- A 14 mm cable leaves a robot's winch housing through a rubbery wiper that strips off wet concrete. This piece holds the wiper on the housing's front.
- Wiper: 34 x 42 mm with 13 mm corners, 22 mm long. At its back is a flange 40 mm wide, 42 mm high and 4 mm thick, with 6.5 mm corners.
- The wiper must float 3 mm up and down with the cable, but not come out.
- Datum: the wiper's middle on the front plate. The plate is 3 mm steel, flat up to 22 mm above the datum, and leans back 10° beyond. Captive M5 nuts sit 25 mm to each side, 6 mm below.
- If concrete jams the cable in the wiper, up to 850 N pulls outwards.
- Wet, abrasive slurry.
- 180 a year.

The wiper has to slide up and down while its flange stays captive. That takes a stepped opening: a window in front and a wider pocket behind. I mill both from 20 mm 6061 plate, since folded sheet can't form that step in one piece.

The window is 34.6 x 48 mm, which gives the wiper 3 mm of float each way and 0.3 mm of side play. The pocket is 40.6 mm wide and 4.3 mm deep, so the front plate shuts the flange in. Each side of the flange overlaps the window by 2.7 mm and takes the jammed cable's pull.

Outside it is 66 x 58 mm, with two 5.5 mm holes for the M5 screws. About 2 mm remains between pocket and screw hole, its thinnest place. The top edge passes the plate's crease by 7 mm and stands slightly clear there. The part is tumbled and powder coated.

CAD program (FreeCAD, mm):

```python
"""Wiper holder."""

import FreeCAD as App
import Part
from FreeCAD import Vector

CLEAR = {3: 3.4, 4: 4.5, 5: 5.5, 6: 6.6, 8: 9, 10: 11, 12: 13.5}  # clearance holes by thread
SIDES = (-1, 1)
WINDOW = (34.6, 48)
HOLDER = (66, 58, 20)
HOLDER_SCREW = (25, -6)
WIPER_FLANGE = (40, 4)
WIPER_PLAY = 0.3


def block(x0, x1, y0, y1, z0, z1, r):
    """A block, its upright edges rounded by r."""
    box = Part.makeBox(x1 - x0, y1 - y0, z1 - z0, Vector(x0, y0, z0))
    upright = [e for e in box.Edges if abs(e.CenterOfMass.z - (z0 + z1) / 2) < 1e-3]
    return box.makeFillet(r, upright)


def make_wiper_holder():
    """The wiper's flange is shut in between the front plate and the pocket in the holder's back."""
    half = WIPER_FLANGE[0] / 2 + WIPER_PLAY
    width, depth, height = HOLDER
    holder = block(-width / 2, width / 2, -depth / 2, depth / 2, 0, height, 3)
    window = block(-WINDOW[0] / 2, WINDOW[0] / 2, -WINDOW[1] / 2, WINDOW[1] / 2, 0, height, 13)
    holder = holder.cut(window)
    for s in SIDES:
        holder = holder.cut(Part.makeCylinder(CLEAR[5] / 2, height, Vector(s * HOLDER_SCREW[0], HOLDER_SCREW[1], 0)))
    pocket = block(-half, half, -WINDOW[1] / 2, WINDOW[1] / 2, 0, WIPER_FLANGE[1] + WIPER_PLAY, 6.5)
    return holder.cut(pocket).removeSplitter()


result = make_wiper_holder()
Part.show(result)
```
